At the end of each of a drone's six arms, this part holds the motor and shelters its speed controller from pesticide spray; 1,200 are needed a year. Its datum is where the rotor's axis crosses the arm's: a 30 mm carbon tube ends 40 mm short of it, with a notch on top for a 3 mm dowel at 45 mm, the controller's 8 mm cable runs in that tube, and the 15.6 × 8.2 mm plug on its far end must pass out of the box into it, and the motor's carrier sits 19 mm up on a 40 mm flange with a 24 mm pilot, 1 mm high, and four M3 threads on a 32 mm circle, its shaft end needing a 16.5 mm opening. A 76 mm cover closes the underside with a 68 mm board on it and four M3 screws on a 68 mm circle, three phase wires pass grommets for 5 mm holes in a 1.5 mm panel, 25 mm out and 12 mm apart, and the propeller lifts 110 N and twists with 3 N m.

One piece must be both a tube clamp and a box, and its bores must agree, so I mill it from 6061 plate; 1,200 a year doesn't justify a casting tool. The box is 76 mm across with 2.2 mm walls and a 3 mm roof. That leaves a 71.6 mm room, open downward, so the board comes in on its cover. Four bosses in its wall take the cover's screws.

The clamp holds 34 mm of tube. Thrust tips it with 110 × 0.057 = 6.3 N m, about 280 N on each half of the grip, which a 3 mm wall spreads round the carbon. A 1.5 mm slit on one side runs 23 mm in along the bore, and two M3 screws close it there; the last 11 mm, next to the box, stay a round socket that can't close. So the squeeze isn't even but greatest at the open end, where too much could crush the carbon: the screws' torque must be set on an offcut of tube before a rotor flies on it. Friction alone shouldn't set the rotor's lean, so a pressed dowel slides into the tube's notch. The roof is counterbored to 1.5 mm at the phase holes, where the grommets snap in. Black anodising keeps bare aluminium off the carbon.

CAD program (CadQuery, mm):

```python
"""Motor base."""

from math import asin, atan2, cos, degrees, hypot, radians, sin
import cadquery as cq

CLEAR = {3: 3.4, 4: 4.5, 6: 6.6}  # ISO 273 medium
CORE = {3: 2.5, 4: 3.3}  # tap drills
DOWEL_D = 3
DOWEL_PRESS = 0.02
LEAD_IN = 0.5
TUBE_D = 30
BASE_D, BASE_BOTTOM, BASE_TOP, BASE_WALL, BASE_ROOF = 76, -21, 19, 2.2, 3
BASE_SCREW_R, BASE_BOSS_R, BASE_BLEND, BASE_THREAD, BASE_DRILL = 34, 3.4, 6.5, 8, 10.5
GRIP_D, GRIP_START, GRIP_END, GRIP_EAR, GRIP_EAR_H, GRIP_CABLE = 36, -40, -74, 24.5, 12, 20
GRIP_SCREW_X, GRIP_SCREW_Y, GRIP_SEAT, GRIP_CBORE = (-67, -54), 19.8, 5, 6.5
SLIT_W, SAW_D, SAW_X, SAW_Y = 1.5, 50, -67, 34
GRIP_KEY_X = -45
PHASE_X, PHASE_Y, PHASE_HOLE, PHASE_RECESS, PHASE_PANEL = 25, (-12, 0, 12), 5, 9, 1.5
PILOT_D = 24
PILOT_SEAT = 1.2
LIP_D = 16.5
FLANGE_PCD = 32


def polar(r, angle):
    return r * cos(radians(angle)), r * sin(radians(angle))


def tapped(d, thread, drill):
    """A blind tapped hole that goes up from the origin, with its core hole and the drill's point."""
    core = CORE[d] / 2
    return (
        cq.Workplane("XZ")
        .polyline([(0, 0), (d / 2, 0), (d / 2, thread), (core, thread), (core, drill), (0, drill + core * 0.6)])
        .close()
        .revolve(360, (0, 0, 0), (0, 1, 0))
    )


def base_room():
    """The speed controller's room, with the four screw bosses."""
    r = BASE_D / 2 - BASE_WALL
    height = BASE_TOP - BASE_ROOF - BASE_BOTTOM
    floor = cq.Workplane("XY", origin=(0, 0, BASE_BOTTOM))
    bosses = floor.polarArray(BASE_SCREW_R, 45, 360, 4).circle(BASE_BOSS_R).extrude(height)
    return (
        floor.circle(r)
        .extrude(height)
        .cut(bosses)
        .edges("|Z")
        .filter(lambda e: abs(hypot(e.Center().x, e.Center().y) - r) < 0.01 and abs(e.Center().y) > 1)
        .fillet(BASE_BLEND)
    )


def grip():
    """The tube clamp along the arm: round, with an ear for its screws."""
    r, corner = GRIP_D / 2, (GRIP_EAR, GRIP_EAR_H / 2)
    touch = polar(r, degrees(atan2(corner[1], corner[0])) + 90 - degrees(asin(r / hypot(*corner))))
    return (
        cq.Workplane("YZ", origin=(GRIP_END, 0, 0))
        .moveTo(touch[0], -touch[1])
        .lineTo(corner[0], -corner[1])
        .lineTo(*corner)
        .lineTo(*touch)
        .threePointArc((-r, 0), (touch[0], -touch[1]))
        .close()
        .extrude(GRIP_START - GRIP_END)
    )


arm = cq.Workplane("XY", origin=(GRIP_START, -GRIP_D / 2, BASE_BOTTOM)).box(
    -GRIP_START, GRIP_EAR + GRIP_D / 2, BASE_TOP - BASE_BOTTOM, centered=False
)
bore = (
    cq.Workplane("XY")
    .polyline([
        (GRIP_END, 0),
        (GRIP_END, TUBE_D / 2 + LEAD_IN),
        (GRIP_END + LEAD_IN, TUBE_D / 2),
        (GRIP_START, TUBE_D / 2),
        (GRIP_START, GRIP_CABLE / 2),
        (-BASE_D / 3, GRIP_CABLE / 2),
        (-BASE_D / 3, 0),
    ])
    .close()
    .revolve(360, (0, 0, 0), (1, 0, 0))
)

base = (
    cq.Workplane("XY", origin=(0, 0, BASE_BOTTOM))
    .circle(BASE_D / 2)
    .extrude(BASE_TOP - BASE_BOTTOM)
    .union(arm)
    .edges("|Z")
    .filter(lambda e: GRIP_START + 1 < e.Center().x < 0)
    .fillet(BASE_BLEND)
    .union(grip())
    .cut(base_room())
    .cut(bore)
)

# motor seat, flange screws and phase wires
base = (
    base.faces(">Z")
    .workplane(origin=(0, 0, BASE_TOP))
    .cboreHole(LIP_D, PILOT_D, PILOT_SEAT, 2 * BASE_ROOF)
    .polarArray(FLANGE_PCD / 2, 45, 360, 4)
    .hole(CLEAR[3], 2 * BASE_ROOF)
    .pushPoints([(PHASE_X, y) for y in PHASE_Y])
    .cboreHole(PHASE_HOLE, PHASE_RECESS, BASE_ROOF - PHASE_PANEL, 2 * BASE_ROOF)
)

# base screws
screw = tapped(3, BASE_THREAD, BASE_DRILL).translate((BASE_SCREW_R, 0, BASE_BOTTOM))
for k in range(4):
    base = base.cut(screw.rotate((0, 0, 0), (0, 0, 1), 45 + 90 * k))

# clamp screws, key and slit
grip_screws = [(x, GRIP_SCREW_Y) for x in GRIP_SCREW_X]
base = (
    base.cut(cq.Workplane("XY").pushPoints(grip_screws).circle(3 / 2).extrude(GRIP_D / 2, both=True))
    .cut(cq.Workplane("XY").pushPoints(grip_screws).circle(CLEAR[3] / 2).extrude(GRIP_D))
    .cut(cq.Workplane("XY", origin=(0, 0, GRIP_SEAT)).pushPoints(grip_screws).circle(GRIP_CBORE / 2).extrude(GRIP_D))
    .cut(cq.Workplane("XY").center(GRIP_KEY_X, 0).circle((DOWEL_D - DOWEL_PRESS) / 2).extrude(GRIP_D))
    .cut(
        cq.Workplane("XY")
        .center(SAW_X - SAW_D / 2, SAW_Y)
        .slot2D(2 * SAW_D, SAW_D)
        .extrude(SLIT_W / 2, both=True)
    )
)

result = base
```
